The plastic cover of a mobile robot spans a long way at nose and tail. A steel ledge stands under each end, and this part fills the gap between ledge and cover.

- Ledge: flat area 150 x 37 mm. The part is fixed to it for good.
- Cover: flat above the ledge, 4 mm away. It is lifted off for service and must come away freely.
- The part must touch the cover at all times, so that it neither drums nor rubs while the robot drives.
- A person may step on the cover here: 800 N.
- Indoors, 5 to 35 °C.
- 600 a year.

Contact at all times means a soft part thicker than its gap. I take foam sheet 6 mm thick. In the 4 mm gap it is squeezed by 2 mm, which takes up small errors in the formed cover and the bent ledge.

The pad is 140 x 34 mm, as large as the ledge's flat allows with a small margin for gluing by hand. A step of 800 N then presses it with about 0.17 MPa. The foam flattens, and the steel under it takes the load.

It is glued to the ledge only, so the cover lifts off freely.

A steel-rule die cuts it from sheet in one stroke. The corners are rounded by 5 mm, because a sharp foam corner is the first place to peel.

The model, in build123d:

```python
"""Shell cushion."""

import math
from build123d import *

def sin(angle):
    return math.sin(math.radians(angle))


def tan(angle):
    return math.tan(math.radians(angle))


CUSHION_T, CUSHION_SIZE = 6, (140, 34)


def corner_cuts(points):
    """For each corner (x, y, radius) of a polygon: where its rounding begins, its middle, and where it ends."""
    cuts = []
    for k, point in enumerate(points):
        here, radius = Vector(*point[:2]), point[2] if len(point) > 2 else 0
        back, on = ((Vector(*points[i % len(points)][:2]) - here).normalized() for i in (k - 1, k + 1))
        half = back.get_angle(on) / 2
        reach = radius / tan(half)
        cuts.append((here + back * reach, here + (back + on).normalized() * (radius / sin(half) - radius), here + on * reach) if radius else (here,))
    return cuts


def outline(points):
    """A polygon with rounded corners, as a face that looks up."""
    cuts = corner_cuts(points)
    with BuildSketch() as sketch:
        with BuildLine():
            for cut, following in zip(cuts, cuts[1:] + cuts[:1]):
                if len(cut) == 3:
                    ThreePointArc(*cut)
                if (following[0] - cut[-1]).length > 1e-6:
                    Line(cut[-1], following[0])
        make_face()
    face = sketch.face()
    return face if face.normal_at().Z > 0 else -face


def rounded_corners(size, radius):
    return [(i * size[0] / 2, j * size[1] / 2, radius) for i, j in ((-1, -1), (1, -1), (1, 1), (-1, 1))]


CUSHION_OUTLINE = rounded_corners(CUSHION_SIZE, 5)

with BuildPart() as part:
    extrude(outline(CUSHION_OUTLINE), CUSHION_T)

result = part.part
```
